We need the piece that touches the processor's lid in a 140 W server heat sink. Take the centre of the heat sink base's underside as datum, z up, in mm.

The lid is 68 x 48 and flat, with 0.1 of grease between. Above, the piece lies in a recess in the aluminium base, 70.6 x 50.6 with R4.3 corners. It is soldered to the base at z = 0.5 and to three flattened heat pipes at z = 0.6. The pipes lie in a slot through the base, from x = -11.5 to 32, so the base can't carry bending there. The slot is 25 wide in y where the pipes lie side by side; from there one branch runs out to y = -37.5, at x = 8.2 to 16.8, and another to y = 37.5, at x = 15.2 to 32. Beside the slot, towards both ends in x, the base is whole; it is 92 square and 3.5 thick. Nuts at y = ±38.5 pull down with 450 N each, and the contact face must stay flat within 0.1.

A frame surrounds the piece with an opening of 72 x 52, and its underside is at z = -1.5. The lid must not touch that frame. Soldering is at about 170 °C. Quantity: 50,000 a year.

Copper suits both jobs: it spreads heat from the die to the pipes and takes solder without plating. At 70 x 50 mm the plate covers the lid with 1 mm to spare all round and leaves 1 mm to the frame and 0.3 mm to the recess. Corners are R4.

Thickness is set by bending, because this plate bridges the slot. Stiffness goes with the cube of thickness, so a 1.5 mm plate would have about a fifth of the stiffness of this one at 2.5 mm. I estimate a gap of 0.04 mm under load, still to be tested. That counts on the whole base beside the slot, which bends together with the plate: the plate alone would open by about 0.14 mm. The contact face comes out at z = -2.0, which is 0.5 mm proud of the frame.

The plate is blanked from strip. Soldering copper to aluminium bows the pair, so the contact face is ground flat afterwards, and the strip needs stock for that.

CAD program (FreeCAD, mm):

```python
"""Contact plate."""

import FreeCAD as App
import Part
from FreeCAD import Vector

PLATE_L, PLATE_W, PLATE_T, PLATE_R = 70, 50, 2.5, 4  # carries the clamp load across the pipes' slot
RECESS = 0.5

plate = Part.makeBox(
    PLATE_L, PLATE_W, PLATE_T, Vector(-PLATE_L / 2, -PLATE_W / 2, RECESS - PLATE_T)
)
corners = [e for e in plate.Edges if e.BoundBox.ZLength > PLATE_T / 2]
plate = plate.makeFillet(PLATE_R, corners)

result = plate
Part.show(result)
```
